A camera drone's battery slides in from the tail. This part roofs and guides it, stops it at the front, and carries the electronics above. 30,000 a year.

Datum: centreline, y rearward from the rotors' centre, z up from the shells' seam.
- Pack: 49.8 mm wide, top at z -1.6; its 34 mm wide nose stops at y -76.
- Connector: body 24 x 8 mm centred on z -8, just ahead of y -76; its ears, top face at z -6.4, have holes at (±16, -83). It is plugged by hand with every battery change.
- Lower shell: boss tops at z -1.2, at (±34.5, -74) and (±34.5, 26).
- Main board: underside at z 4, holes at (±24, -34) and (±16.5, 39.5). A button presses it with 2 N at (0, 6.5); plugs push on it near y -50.
- Radio receiver, 23 x 20 mm, taped on at y 58.
- Lithium cells lie directly below.
- Screws: thread-forming, 2.2 mm; 8 mm long for connector and lower shell, 6.5 mm for the main board, which is 1.6 mm thick.

The cells below call for a flame-retardant grade, so I mould it in PC-ABS V0. Everything hangs from a 1.6 mm roof, which leaves 0.4 mm over the pack. The side walls leave 0.4 mm a side and reach down only 9 to 14 mm, enough to steer the nose; a ramp at the roof's rear edge leads it in.

Plugging force is the hard part. The front wall stops the pack at y -76 and is stiffened by the side walls behind it. A gusset ties each of the connector's two posts to that wall, so they can't rock. A notch in the wall lets the connector through.

Four posts carry the main board at z 4. Their pilot holes run right through the roof, so only the 6.5 mm screws may go in there: they end 0.3 mm above its underside, while 8 mm ones would reach 0.8 mm into the pack. A small rest at (0, -5) backs the button, and two long ribs at x ±11 back the front plugs and stiffen the roof where it reaches forward. Three windows take out weight between them. Walls and posts are drafted. The inside corners round the pack have 0.75 mm radii, those on top of the roof 0.5 mm.

CAD program (CadQuery, mm):

```python
"""Battery bay. Roof, side walls and front wall of the bay; it carries connector, main board and receiver."""

import math
import cadquery as cq

WALL = 1.6
DRAFT = 1
ROOT_R, CORNER_R = 0.5, 0.75  # inside corners of the mouldings: at the roots of ribs and bosses, and between walls
SCREW_PILOT = 1.75
SCREW_CLEAR = 2.5
BOSS_D = 4.4
MAIN_Z = 4
MAIN_HOLES, MAIN_REST = ((24, -34), (16.5, 39.5)), (0, -5)
PACK_Y = -66
PACK_SPLIT = -8
PACK_NOSE_Y = -76
PLUG_W = 24
PLUG_H = 8
SOCKET_SCREW = (16, -83)
BAY_W, BAY_Y, ROOF_Z, BAY_WALL, BAY_WALL_Z = 53.8, (PACK_NOSE_Y - WALL, 70), (-1.2, 0.4), 1.6, (-15, -10)
BAY_SCREWS, BAY_WINDOWS, BAY_RIB_X = ((34.5, -74), (34.5, 26)), ((38, -45, -9), (27, -1, 44), (17, -70, -51)), 11


def pairs(*spots):
    """Each (x, y) and its twin on the other side."""
    return [(side * x, y) for x, y in spots for side in (1, -1)]


def span(w, y0, y1, r):
    """A piece of the roof's thickness with round corners."""
    outline = cq.Workplane("XY", origin=(0, (y0 + y1) / 2, ROOF_Z[0])).rect(w, y1 - y0)
    return outline.extrude(roof).edges("|Z").fillet(r)


def post(d, z0, z1, draft=DRAFT, at=(0, 0)):
    """A round post of diameter d at z0, which narrows toward z1; a negative draft widens it."""
    high = abs(z1 - z0)
    end_r = d / 2 - high * math.tan(math.radians(draft))
    return cq.Solid.makeCone(d / 2, end_r, high, cq.Vector(*at, z0), cq.Vector(0, 0, z1 - z0))


def rib(a, b, thick, z0, z1, draft=0.6):
    """A straight rib between two spots of the plan, so thick at z0, which thins toward z1."""
    run = cq.Vector(b[0] - a[0], b[1] - a[1], 0)
    middle = ((a[0] + b[0]) / 2, (a[1] + b[1]) / 2, z0)
    foot = cq.Plane(origin=middle, xDir=run, normal=(0, 0, z1 - z0))
    return cq.Workplane(foot).rect(run.Length, thick).extrude(abs(z1 - z0), taper=draft)


def wall_corner(edge):
    """The inside corners between roof, side walls and front wall."""
    c = edge.Center()
    inside = wall_y < c.y < BAY_Y[1] - 2 and BAY_WALL_Z[0] + 1 < c.z < 0
    at_wall = flank - 1 < abs(c.x) < flank or c.y < PACK_NOSE_Y + 0.1
    return edge.Length() > 10 and inside and at_wall


def top_root(edge):
    """The roots of the bosses, the rest and the long ribs on top of the roof."""
    c = edge.Center()
    if abs(c.z - ROOF_Z[1]) > 0.001:
        return False
    if edge.geomType() == "CIRCLE":
        return 1.5 < edge.radius() < 2.5
    return abs(abs(c.x) - BAY_RIB_X) < 1


roof, wall_y, flank = ROOF_Z[1] - ROOF_Z[0], PACK_NOSE_Y - WALL / 2, BAY_W / 2 - BAY_WALL / 2

bay = span(BAY_W + 1, BAY_Y[0] - 0.5, BAY_Y[1], 1)
bay = bay.union(span(2 * SOCKET_SCREW[0] + 8, SOCKET_SCREW[1] - 4, PACK_NOSE_Y + 5, 3))
for x, y in BAY_SCREWS:
    bay = bay.union(cq.Workplane("XY", origin=(0, y, ROOF_Z[0])).slot2D(2 * x + 7, 7).extrude(roof))
for window in BAY_WINDOWS:
    bay = bay.cut(span(*window, 4))
bay = bay.cut(
    cq.Workplane("XY", origin=(0, 0, ROOF_Z[0])).pushPoints(pairs(*BAY_SCREWS)).circle(SCREW_CLEAR / 2).extrude(roof)
)

# the side walls guide the battery and the front wall stops it; two gussets, added further down, tie the connector's posts to the front wall
for side in (1, -1):
    bay = bay.union(
        rib((side * flank, BAY_Y[0] + 0.3), (side * flank, BAY_Y[1] - 1), BAY_WALL, ROOF_Z[0], BAY_WALL_Z[0])
    )
bay = bay.union(rib((-flank, wall_y), (flank, wall_y), WALL, ROOF_Z[0], BAY_WALL_Z[0]))
bay = bay.edges().filter(wall_corner).fillet(CORNER_R)

# lead-in for the battery's nose
bay = bay.cut(
    cq.Workplane("YZ")
    .polyline([(BAY_Y[1] - 3, ROOF_Z[0]), (BAY_Y[1], ROOF_Z[0]), (BAY_Y[1], ROOF_Z[0] + 1)])
    .close()
    .extrude(BAY_W / 2 - BAY_WALL - CORNER_R - 0.1, both=True)
)
bay = bay.cut(
    cq.Workplane("YZ")
    .polyline([
        (PACK_Y, BAY_WALL_Z[0]),
        (BAY_Y[1], BAY_WALL_Z[0]),
        (BAY_Y[1], BAY_WALL_Z[1]),
        (PACK_Y + 20, BAY_WALL_Z[1]),
    ])
    .close()
    .extrude(BAY_W, both=True)
)
plug_z = PACK_SPLIT + PLUG_H / 2 + 0.2
bay = bay.cut(rib((0, BAY_Y[0] - 1), (0, PACK_NOSE_Y + 1), PLUG_W + 0.4, plug_z, plug_z - 15, -DRAFT))

for x, y in pairs(SOCKET_SCREW):
    bay = bay.union(rib((x, y), (x, wall_y), WALL, ROOF_Z[0], PACK_SPLIT + WALL))
    bay = bay.union(cq.Workplane(obj=post(BOSS_D, PACK_SPLIT + WALL, ROOF_Z[0], -DRAFT, (x, y))))
for p in pairs(*MAIN_HOLES):
    bay = bay.union(cq.Workplane(obj=post(BOSS_D, MAIN_Z, ROOF_Z[1], -DRAFT, p)))

# rests under the main board, for the push on the button and on the front sockets; the long ones stiffen the roof's front
bay = bay.union(cq.Workplane(obj=post(3, MAIN_Z, ROOF_Z[1], -DRAFT, MAIN_REST)))
for x in (BAY_RIB_X, -BAY_RIB_X):
    bay = bay.union(rib((x, SOCKET_SCREW[1] - 2), (x, BAY_WINDOWS[0][1] - 2), 1.2, ROOF_Z[1], MAIN_Z))
bay = bay.edges().filter(top_root).fillet(ROOT_R)

bay = bay.cut(
    cq.Workplane("XY").pushPoints(pairs(SOCKET_SCREW, *MAIN_HOLES)).circle(SCREW_PILOT / 2).extrude(10, both=True)
)

result = bay
```
